- **Purpose:** carry a kart's rear hub motor and brake between four suspension rod ends.
- **Datum:** on the axle line; x toward the wheel, y fore and aft, z up.
- **Rod ends:** bores along y at x = 0, y = ±18.5, z = 73.5 and −43.5. Ball width 16, bore 12, head diameter 32; they arrive from −x.
- **Motor axle:** 15 mm diameter, 5 x 5 x 20 key, shoulder at x = 26. A 36 mm nut bears at x = 3.
- **Brake bracket:** flat on x = 3, with M8 clearance holes at y = ±10, z = 34.
- **Room:** disc screws turn at x = 27.6.
- **Loads:** 680 N upward at the tyre, 78 mm outboard; 22 N m motor torque.
- Rain and road dirt; 100 a year.

The wheel load makes a moment of 680 N × 78 mm = 53 N m. Over the 117 mm between the upper and lower pins that is about 450 N on each pair of rod ends. Stress is low, so the joints set the shape. I mill it from 6061-T6 bar and anodise it.

It is a C, 70 mm wide. The middle web runs from x = 3 to 26, so the axle's shoulder and nut clamp 23 mm of solid metal. The notch behind it gives room for the nut and a flat seat for the brake bracket.

Top and bottom are slotted 16.1 mm wide for the balls, and 17 mm past the pin line to clear the heads. One 12 mm pin passes through each pair, with an M5 set screw from outside to keep it in place.

The broached keyway takes the torque: 22 N m / 7.5 mm = 2.9 kN, about 98 MPa on the key's side.

The model, in build123d:

```python
"""Rear upright."""

from collections import namedtuple
from math import cos, radians, sin
from build123d import *

X = Vector(1, 0, 0)
Y = Vector(0, 1, 0)
SIDES = (1, -1)
LEAD_IN = 0.4
PIN_PRESS = 0.03
PITCH = {3: 0.5, 4: 0.7, 5: 0.8, 6: 1, 8: 1.25, 10: 1.5, 12: 1.75}
TAP_DRILL = {3: 2.5, 4: 3.3, 5: 4.2, 6: 5, 8: 6.8, 10: 8.5, 12: 10.2}
Drilling = namedtuple("Drilling", "kind at along d depth sink through")


def reamed(at, along, d, depth, through=True):
    return Drilling("ream", Vector(at), Vector(along), d, depth, d + 2 * LEAD_IN, through)


def tapped(at, along, m, depth, through=False):
    return Drilling("tap", Vector(at), Vector(along), m, depth, m + 2 * LEAD_IN if m > 4 else 0, through)


LOW_Z = 142
REAR_Z = 146
TAB_T = 6
AXLE_D = 15
KEY_W = 5
KEYWAY_TO = 9.8
PIVOT_X, PIVOT_Z = 121, (LOW_Z, 259)
ARM = 190
DROOP = 12
KINGPIN_X = PIVOT_X + ARM * cos(radians(DROOP))
BALL_Z = [z - ARM * sin(radians(DROOP)) for z in PIVOT_Z]
REAR_BOSS_Y = 18.5  # each rear arm has two rod ends, which hold the wheel's toe
CALIPER_X = KINGPIN_X + TAB_T / 2
ROD_END_R = 16
BALL_W = 16
UPRIGHT_X, UPRIGHT_Z, UPRIGHT_W, NOTCH_Z = (-16, 26), (-58, 88), 70, (-23, 53)  # from the ball joints' line and the axle
NOTCH_X = CALIPER_X - KINGPIN_X
REAR_TAB_SCREWS = [(-10, 34), (10, 34)]


def outline(points, plane=Plane.XY):
    """A face through corners (u, v), or (u, v, radius) where they are rounded."""
    if sum(a[0] * b[1] - b[0] * a[1] for a, b in zip(points, [*points[1:], points[0]])) < 0:
        points = points[::-1]
    with BuildSketch() as sketch:
        Polygon(*[p[:2] for p in points], align=None)
        for u, v, r in (p for p in points if len(p) == 3):
            fillet(sketch.vertices().sort_by_distance((u, v, 0))[0], r)
    return plane * sketch.sketch.face()


def rectangle(u0, u1, v0, v1, r=0):
    return [(u, v, r) if r else (u, v) for u, v in ((u0, v0), (u1, v0), (u1, v1), (u0, v1))]


def section(points):
    """A face in the XZ plane through corners (x, z), or (x, z, radius) where they are rounded."""
    return outline(points, Plane.XZ)


def block(x0, x1, y0, y1, z0, z1, mode=Mode.ADD):
    with Locations(((x0 + x1) / 2, (y0 + y1) / 2, (z0 + z1) / 2)):
        Box(abs(x1 - x0), abs(y1 - y0), abs(z1 - z0), mode=mode)


def boss(at, along, d, length, mode=Mode.ADD):
    with Locations(Plane(Vector(at), z_dir=along)):
        Cylinder(d / 2, length, align=(Align.CENTER, Align.CENTER, Align.MIN), mode=mode)


def bore(at, along, d, depth):
    boss(at, along, d, depth, Mode.SUBTRACT)


def drill(holes):
    for h in holes:
        bore(h.at, h.along, h.d, h.depth)
        if h.kind == "tap" and not h.through:
            bore(h.at, h.along, TAP_DRILL[h.d], h.depth + 2 * PITCH[h.d])
        if h.sink:
            with Locations(Plane(h.at, z_dir=h.along)):
                Cone(h.sink / 2, h.d / 2 - 0.2, (h.sink - h.d) / 2 + 0.2, align=(Align.CENTER, Align.CENTER, Align.MIN), mode=Mode.SUBTRACT)


UPRIGHT_PINS = [z - REAR_Z for z in BALL_Z]
UPRIGHT_HOLES = [*[reamed((0, UPRIGHT_W / 2, z), -Y, 12 - PIN_PRESS, UPRIGHT_W) for z in UPRIGHT_PINS], reamed((UPRIGHT_X[1], 0, 0), -X, AXLE_D, UPRIGHT_X[1] - NOTCH_X),
                 *[tapped((NOTCH_X, y, z), X, 8, UPRIGHT_X[1] - NOTCH_X, through=True) for y, z in REAR_TAB_SCREWS],
                 *[tapped((UPRIGHT_X[1], 0, z), -X, 5, UPRIGHT_X[1] - 4, through=True) for z in UPRIGHT_PINS]]  # a set screw keeps each pin in place
FORKS = [(s * REAR_BOSS_Y - BALL_W / 2 - 0.05, s * REAR_BOSS_Y + BALL_W / 2 + 0.05) for s in SIDES]

(x0, x1), (z0, z1), (n0, n1) = UPRIGHT_X, UPRIGHT_Z, NOTCH_Z
with BuildPart() as part:
    extrude(section([(x1, z0), (x1, z1), (x0, z1, 8), (x0, n1), (NOTCH_X, n1, 4.5), (NOTCH_X, n0, 4.5), (x0, n0), (x0, z0, 8)]), UPRIGHT_W / 2, both=True)
    for jaw in ((n1 - 2, z1 + 10), (z0 - 10, n0 + 2)):  # forks for the rod ends
        for fork in FORKS:
            extrude(outline(rectangle(*fork, *jaw, 5.5), Plane.YZ.offset(x0)), ROD_END_R + 1 - x0, mode=Mode.SUBTRACT)
    drill(UPRIGHT_HOLES)
    block(NOTCH_X, x1, -KEY_W / 2, KEY_W / 2, 0, KEYWAY_TO, Mode.SUBTRACT)

result = part.part
```
